Right-hand end wall for a control cabinet under a conveyor. The cabinet's floor, back and roof are one bent sheet, 267 mm deep and 495 mm high outside; the wall closes its end and is joined to it permanently.

From the lower rear corner:

- A 120 mm square fan sits inside, centred 95 mm forward and 220 mm up, with screws on a 105 mm square. It moves air through the wall, and fingers must stay out.
- Two M20 cable glands, 125 and 200 mm forward, 60 mm up.
- Two door hinges are welded near the front edge, 95 and 390 mm up. The door weighs about 6 kg and is 674 mm wide.

The cabinet stands indoors. Fifty walls a year.

This wall is flat, and every opening can be cut in one pass, so it is laser-cut from 2 mm DC01. The sheet welds readily to the bent shell and to the hinges. At 267 x 495 mm it covers the shell's whole end, and needs no flanges of its own.

In front of the fan are nine slots, 88 x 6 mm at 10 mm pitch. They open about 47 cm², and 6 mm is too narrow for a finger, so no separate grille is needed. Four 4.5 mm holes on the 105 mm square take the fan's screws. Two 20.5 mm holes take the glands.

The door's weight pulls on the hinges with about 60 N x 337 mm / 295 mm = 69 N. With the door shut this acts across the sheet, about 100 mm from the welded floor and roof.

The part in build123d (millimetres):

```python
"""Right-hand end wall, about the middle of its inner face: x points to the back, y up and z out of the cabinet.

FAN_AT and SIDE_GLANDS_AT are depth and height from the machine's origin, not from the wall's corner.
"""

from build123d import *

UP = Vector(0, 0, 1)
DOWN = -UP
SIDES = (-1, 1)
CLEAR = {4: 4.5, 5: 5.5, 6: 6.6, 8: 9, 10: 11, 12: 13.5, 16: 17.5}
POST_TUBE = (40, 40, 4, 5)
STAND_TOP = 795
CABINET = (1350, 267, 495)
CABINET_BACK = -345
SHEET = 2
CABINET_TOP = STAND_TOP - POST_TUBE[1]
CABINET_Y = CABINET_BACK - CABINET[1] / 2
CABINET_Z = CABINET_TOP - CABINET[2] / 2
FAN_AT = (-440, 480)
FAN_HOLES = 105
SIDE_GLANDS_AT = ((-470, 320), (-545, 320))
GLAND_HOLE = 20.5


def grid(dx, dy, z=0, about=(0, 0)):
    """The four corners of a hole pattern."""
    return [(about[0] + i * dx / 2, about[1] + j * dy / 2, z) for i in SIDES for j in SIDES]


def mouths(points, inward):
    return [Plane(p, z_dir=-inward) for p in points]


def holes(d, points, inward=DOWN, depth=None):
    with Locations(*mouths(points, inward)):
        Hole(d / 2, depth)


fan, *glands = [(y - CABINET_Y, z - CABINET_Z, 0) for y, z in (FAN_AT, *SIDE_GLANDS_AT)]
with BuildPart() as part:
    with BuildSketch():
        Rectangle(*CABINET[1:])
        with Locations(fan), GridLocations(0, 10, 1, 9):
            SlotOverall(88, 6, mode=Mode.SUBTRACT)
    extrude(amount=SHEET)
    holes(CLEAR[4], grid(FAN_HOLES, FAN_HOLES, 0, fan))
    holes(GLAND_HOLE, glands)

result = part.part
```
